Each arm of a folding spray drone turns on one upright pin, and you are designing that pin. Four per aircraft make 8,000 a year.

Take the middle of the hinge as datum, z up. The fixed fork has two lugs, reamed 12.00 mm, from z 30.1 to 37.2 and the same below. Between them turns the arm's barrel, reamed 12.03 mm, from z -28.5 to +28.5, with a 1.5 mm acetal washer at each end. The pin goes in from above; the space below the lower lug is free.

At full thrust the arm's 224 N m puts 3.3 kN across the pin at each lug, in opposite directions. The arm is folded by hand several times a day, in chemical mist, and must not rattle in flight. The hinge must come apart with hand tools.

Chemical mist and daily turning call for stainless steel, so the pin is 304. At 8,000 a year it is headed from wire, which forms the 17 x 3 mm head without turning it from thick bar. The shank is then ground to 11.98 mm, for 0.02 mm clearance in the lugs. Neither heading nor grinding can make a sharp corner under the head, and a fillet of only 0.3 mm there would hold the head 0.2 mm off the lug's sharp-edged bore; the screw would then draw the lugs in by 0.4 mm and pinch the barrel. So a relief groove, 2 mm wide and 0.3 mm deep, is turned in the shank right under the head before grinding. Its corners are rounded to 0.3 mm and stay within the shank's diameter, so the head sits flat. The upper lug keeps 5.1 mm of bearing, where 3.3 kN presses with 54 MPa, a third of the yield strength of the fork's cast aluminium.

An M8 thread in the lower end takes a button-head screw. That end is the weak one. From the lug's middle to the barrel's mouth is 5.15 mm, so 3.3 kN bends the hollow section (modulus 135 mm³) to about 130 MPa. I accept that in 304.

Length settles the rattle. The lugs measure 74.4 mm overall and the shank 74.2. Barrel and washers have 0.2 mm of end play between the lugs. Tightening the screw draws the lugs in by that amount, then stops on the pin's end, so the arm still turns.

A 1.5 mm slot in the head holds the pin against turning meanwhile. The screw is set with medium-strength thread locker, since folding and vibration could otherwise work it loose and free the pin; a hex key still undoes it.

The part in build123d (millimetres):

```python
"""Pivot sleeve: the hinge's pin. z is up, and z = 0 is the underside of the head, 37.2 above the middle of the hinge."""

import math
from build123d import *

LUG_OUT = 37.2
HINGE_D = 12
HINGE_HEAD = 17
Z = Vector(0, 0, 1)


def tan(angle):
    return math.tan(math.radians(angle))


def cut(*solids):
    add(list(solids), mode=Mode.SUBTRACT)


def rect(u0, u1, v0, v1):
    return [(u0, v0), (u1, v0), (u1, v1), (u0, v1)]


def corners(points, r=0, inset=0):
    """Each corner (u, v, radius if not r) of an outline drawn in by inset, as the start, middle and end of its arc, its radius and its turn."""
    spots = [Vector(p[0], p[1]) for p in points]
    sense = math.copysign(1, sum(a.cross(b).Z for a, b in zip(spots, spots[1:] + spots[:1])))
    out = []
    for k, p in enumerate(spots):
        a, b = (p - spots[k - 1]).normalized(), (spots[(k + 1) % len(spots)] - p).normalized()
        turn = math.atan2(a.cross(b).Z, a.dot(b))
        inward = Z.cross(a + b).normalized() * sense
        p = p + inward * (inset / math.cos(turn / 2))
        radius = points[k][2] if len(points[k]) > 2 else r
        radius = radius and max(radius - inset * math.copysign(1, turn * sense), 0.3)
        run = radius * abs(math.tan(turn / 2))
        out.append((p - a * run, p + inward * math.copysign(radius / math.cos(turn / 2) - radius, turn * sense), p + b * run, radius, turn))
    return out


def outline(points, r=0, inset=0, plane=Plane.XY):
    arcs, edges = corners(points, r, inset), []
    for (start, middle, end, radius, _), following in zip(arcs, arcs[1:] + arcs[:1]):
        if radius:
            edges.append(Edge.make_three_point_arc(start, middle, end))
        if (following[0] - end).length > 1e-5:
            edges.append(Edge.make_line(end, following[0]))
    return plane * Wire(edges)


def pad(points, start, end, r=0, draft=0, plane=Plane.XY, inset=0):
    """An outline extruded from start to end along the plane's normal; it narrows on the way by the draft angle."""
    first = outline(points, r, inset, plane.offset(start))
    if not draft:
        return Solid.extrude(Face(first), plane.z_dir * (end - start))
    return Solid.make_loft([first, outline(points, r, inset + abs(end - start) * tan(draft), plane.offset(end))], ruled=True)


def box(x0, x1, y0, y1, z0, z1, r=0):
    return pad(rect(x0, x1, y0, y1), z0, z1, r)


def turned(profile, r=0):
    """A profile (radius, z) revolved about z."""
    return Solid.revolve(Face(outline(profile, r, plane=Plane.XZ)), 360, Axis.Z)


def hole(at, along, d, depth, **finish):
    return {"at": tuple(at), "along": tuple(along), "d": d, "depth": depth, **finish}


PITCH = {3: 0.5, 4: 0.7, 5: 0.8, 6: 1, 8: 1.25, 12: 1.75}


def tapped(at, along, size, length):
    return hole(at, along, round(size - PITCH[size], 1), length + 3 * PITCH[size] + 0.3 * size, tap=size, tap_depth=length)


def drill(holes):
    """Cuts drilled, reamed and tapped holes; depth is to the drill's point."""
    for h in holes:
        r, cone = h.get("ream", h["d"]) / 2, 0.3 * h["d"]
        mouth = [(h["tap"] / 2, -0.5), (h["tap"] / 2, h["tap_depth"]), (r, h["tap_depth"])] if "tap" in h else [(r, -0.5)]
        cut(Plane(h["at"], z_dir=h["along"]) * turned([(0, -0.5), *mouth, (r, h["depth"] - cone), (0, h["depth"])]))


SLEEVE_R, SLEEVE_LENGTH = HINGE_D / 2 - 0.01, 2 * LUG_OUT - 0.2
RELIEF_W, RELIEF_T = 2, 0.3  # groove under the head, so that no fillet holds the head off the lug
SLEEVE_RELIEF = [(SLEEVE_R, -RELIEF_W), (SLEEVE_R - RELIEF_T, RELIEF_T - RELIEF_W, RELIEF_T), (SLEEVE_R - RELIEF_T, 0, RELIEF_T)]
SLEEVE_HEAD = [(HINGE_HEAD / 2, 0), (HINGE_HEAD / 2, 2.5), (HINGE_HEAD / 2 - 0.5, 3), (0, 3)]
SLEEVE_HOLES = [tapped((0, 0, -SLEEVE_LENGTH), Z, 8, 14.5)]

with BuildPart() as sleeve:
    add(turned([(0, -SLEEVE_LENGTH), (SLEEVE_R - 0.3, -SLEEVE_LENGTH), (SLEEVE_R, 0.3 - SLEEVE_LENGTH), *SLEEVE_RELIEF, *SLEEVE_HEAD]))
    drill(SLEEVE_HOLES)
    cut(box(-HINGE_HEAD, HINGE_HEAD, -0.75, 0.75, 1.5, 3))  # for a screwdriver

result = sleeve.part
```
